During service, two hinged props keep a scissor lift from sinking. Design the base that ties one prop's fork to the cart's 12 mm steel deck.

- Datum: the deck's top face, directly under the prop's hinge axis, which is 42.5 mm up.
- The fork is two 12 mm steel lugs, 26 mm apart inside, with feet 83 mm long. They are cut to suit the base and welded to it.
- A fixed 10 mm plate lies on the deck, its edge 40 mm behind the axis. Another begins 60 mm in front.
- The prop pushes backward with 31 kN, the laden platform's share.
- The base must come off the deck with the prop. The deck may be tapped.
- 80 a year.

Screws alone would have to carry 31 kN in shear, so I let the base butt against the fixed plate behind it. At 10 mm thick, level with that plate, and 104 mm wide, the contact sees 31,000 / 1,040 = 30 MPa.

The push acts 37.5 mm above the plate's middle and tries to lift the front edge. That moment is about 1.2 kN m. Four M10 screws hold it, in 11 mm holes at 80 x 65 mm. The front pair is 80 mm from the rear edge, so each of its screws pulls about 7 kN.

The length of 95 mm fills the 100 mm gap with 5 mm to spare and holds the 83 mm lugs. The 80 mm spacing across leaves 7 mm between a 16 mm screw head and the lug for its weld.

S235 plate welds easily, and laser cutting gives outline and holes in one go.

The part in CadQuery (millimetres):

```python
"""Prop bracket. The origin is the middle of its underside, 7.5 mm in front of the brief's datum; +Y points backward."""

import cadquery as cq

FLAT_T = 10
BRACKET_W, BRACKET_L, BRACKET_BOLTS = 104, 95, (80, 65)  # butts on the fixed plate behind it, in line with the prop
CLEAR = {3: 3.4, 5: 5.5, 6: 6.6, 8: 9, 10: 11, 12: 13.5, 16: 17.5}

result = (
    cq.Workplane("XY")
    .rect(BRACKET_W, BRACKET_L)
    .extrude(FLAT_T)
    .faces(">Z")
    .workplane(origin=(0, 0, FLAT_T))
    .rarray(*BRACKET_BOLTS, 2, 2)
    .hole(CLEAR[10])
)
```
